On a jumping stilt the rider's shoe stands on a flat plastic deck, and its heel needs a seat that stops it sliding back or sideways. Shoe heels are up to 80 mm wide, and the ankle must stay free. Two M5 countersunk screws on the centre line, 40 mm apart, go down into the deck; take the rear one as datum. The deck's tail is a half circle of 50 mm radius, centred 25 mm in front of it, and the stilt's upright stands 33 mm behind it. The shoe knocks against the seat at every stride, from -10 to 40 °C and in the wet. The yearly need is 4,000.

A curved shell with ribs suits injection moulding, and 4,000 a year can carry a mould. PA6-GF30 is stiff and takes knocks.

The outline follows the deck's tail. Inside, the cup is 93 mm wide at the floor, which leaves an 80 mm heel room for a bulky shoe. The wall is 3.4 mm at the floor and thins to 2 mm at the rim, since both faces have 0.6° of draft and the mould opens upward. Seven ribs on the outside, 3 mm wide, stiffen the back. They stand out 5 mm and still clear the upright by 3 mm.

The back is 71 mm high. The sides drop steeply to 22 mm beside the ankle and to 9 mm at the open front, so the ankle is free and the shoe goes in easily. The floor is 3.5 mm thick, enough to sink the screw heads under the shoe.

The part in CadQuery (millimetres):

```python
"""Heel cup. The rear screw is at x = -48, y = 0; the toe points to -x, and the underside lies on the deck at z = 0."""

import cadquery as cq

m5_hole = 5.5
heel_x = -73
heel_w = 100
rib_t = 2
draft_angle = 0.6
heel_screws = (-88, -48)
csk_d = 11.3
cup_h, cup_wall, cup_floor, cup_front, cup_ribs = 72, 2.7, 3.5, -120, range(-60, 61, 20)  # it takes a heel 93 wide


def heel_outline(plane, inset, front):
    r = heel_w / 2 - inset
    return (
        cq.Workplane(plane)
        .moveTo(front, -r)
        .lineTo(heel_x, -r)
        .threePointArc((heel_x + r, 0), (heel_x, r))
        .lineTo(front, r)
        .close()
    )


# the room narrows downwards from the rim
rim = cq.Plane(origin=(0, 0, cup_h), xDir=(1, 0, 0), normal=(0, 0, -1))
room = (
    heel_outline(rim, cup_wall, cup_front - 10)
    .extrude(cup_h - cup_floor, taper=draft_angle)
    .faces("<Z")
    .edges()
    .fillet(cup_floor / 2)
)

ribs = (
    cq.Workplane("XY", origin=(heel_x, 0, 0))
    .polarArray(heel_w / 2 + 1, cup_ribs[0], cup_ribs[-1] - cup_ribs[0], len(cup_ribs))
    .rect(8, rib_t + 1)
    .extrude(cup_h - 5, taper=draft_angle)
)

# everything above the sloping front and the rim
above = (
    cq.Workplane("XZ")
    .polyline(
        [
            (cup_front - 1, 9),
            (heel_x - 4, 22),
            (heel_x + 12, cup_h - 1),
            (0, cup_h - 1),
            (0, 2 * cup_h),
            (cup_front - 1, 2 * cup_h),
        ]
    )
    .close()
    .extrude(heel_w, both=True)
    .edges(cq.selectors.BoxSelector((heel_x - 5, -1, 21), (heel_x + 13, 1, cup_h)))
    .fillet(14)
)

part = (
    heel_outline("XY", 0, cup_front)
    .extrude(cup_h, taper=draft_angle)
    .union(ribs)
    .cut(room)
    .cut(above)
)

result = (
    part.copyWorkplane(cq.Workplane("XY", origin=(0, 0, cup_floor)))
    .pushPoints([(x, 0) for x in heel_screws])
    .cskHole(m5_hole, csk_d, 90)
)
```
